- In a pressure cooker's regulator, a loose weight closes a steam pipe through this needle. Steam lifts both at 53 kPa, and they must fall back onto the same seat.
- Datum: the weight's top face; minus is downwards.
- Pipe: 4 mm bore, its rim at -11 mm when closed.
- Weight: M6 × 1 hole from 0 to about -6 mm, then a 10 mm chamber round the pipe's end.
- Above the weight, a phenolic grip 12 mm high and 18 mm wide at its foot is moulded round the needle's upper end. The cook pulls the weight off by it with up to 15 N.
- Lift is limited to 2.8 mm.
- Moving mass: 68 g. Steam at about 112 °C, with starch and salt.
- Two to a cooker, so 40,000 a year.

A cone finds the middle of the bore by itself each time it falls, which a flat face wouldn't. The needle's cone has an included angle of 60 degrees and is exactly 4 mm wide at the pipe's rim, 11 mm below the weight's top. Its blunt tip, 2.8 mm across, reaches 1 mm into the bore. The 2.8 mm lift therefore takes it right out of the bore.

Stainless 304 stands salt and steam. At 40,000 a year the needle is cold headed and its thread rolled, which wastes almost no metal.

The shank is M6 and screws into the weight from above. Over it a 5.35 mm neck leads to a head 10 mm across and 4 mm high. The head starts 3 mm above the weight, so the moulded grip closes under it as well as over it and can't be pulled off. On a smooth, round head it could still slip round, though: the needle is screwed home by its grip, and nothing would carry the torque. The head therefore has two flats, 9 mm apart, which are formed in the heading and key the grip.

The part in OpenSCAD (millimetres):

```openscad
// Needle.

$fn = 96;

VENT_BORE = 4;
WEIGHT_H = 22;
WEIGHT_SEAT = 11;
NEEDLE_D = 6;
NEEDLE_ANGLE = 30;
NEEDLE_TIP_D = 2.8;
NEEDLE_HEAD_D = 10;
NEEDLE_HEAD_H = 4;
NEEDLE_SUNK = 3;
NEEDLE_HEAD_AF = 9;  // across the head's two flats, which key the moulded grip

// Diameter on which a thread is rolled.
function blank_d(d, pitch) = round(100 * (d - 0.65 * pitch)) / 100;

NEEDLE_SEAT = WEIGHT_SEAT - WEIGHT_H;

function cone(d) = [d / 2, NEEDLE_SEAT + (d - VENT_BORE) / 2 / tan(NEEDLE_ANGLE)];

// From the weight's top face, plus upwards; the cone is as wide as the vent bore where it seats.
module needle_outline(shank) {
    head = NEEDLE_HEAD_D / 2;
    neck = blank_d(NEEDLE_D, 1) / 2;
    top = NEEDLE_SUNK + NEEDLE_HEAD_H;

    polygon([
        [0, cone(NEEDLE_TIP_D)[1]],
        cone(NEEDLE_TIP_D),
        cone(shank),
        [shank / 2, 0],
        [neck, 0],
        [neck, NEEDLE_SUNK],
        [head - 0.3, NEEDLE_SUNK],
        [head, NEEDLE_SUNK + 0.3],
        [head, top - 0.3],
        [head - 0.3, top],
        [0, top]
    ]);
}

module needle() {
    intersection() {
        rotate_extrude()
            needle_outline(NEEDLE_D);
        cube([NEEDLE_HEAD_AF, 2 * NEEDLE_HEAD_D, 4 * WEIGHT_H], center = true);  // only the head is wide enough to be cut
    }
}

needle();
```
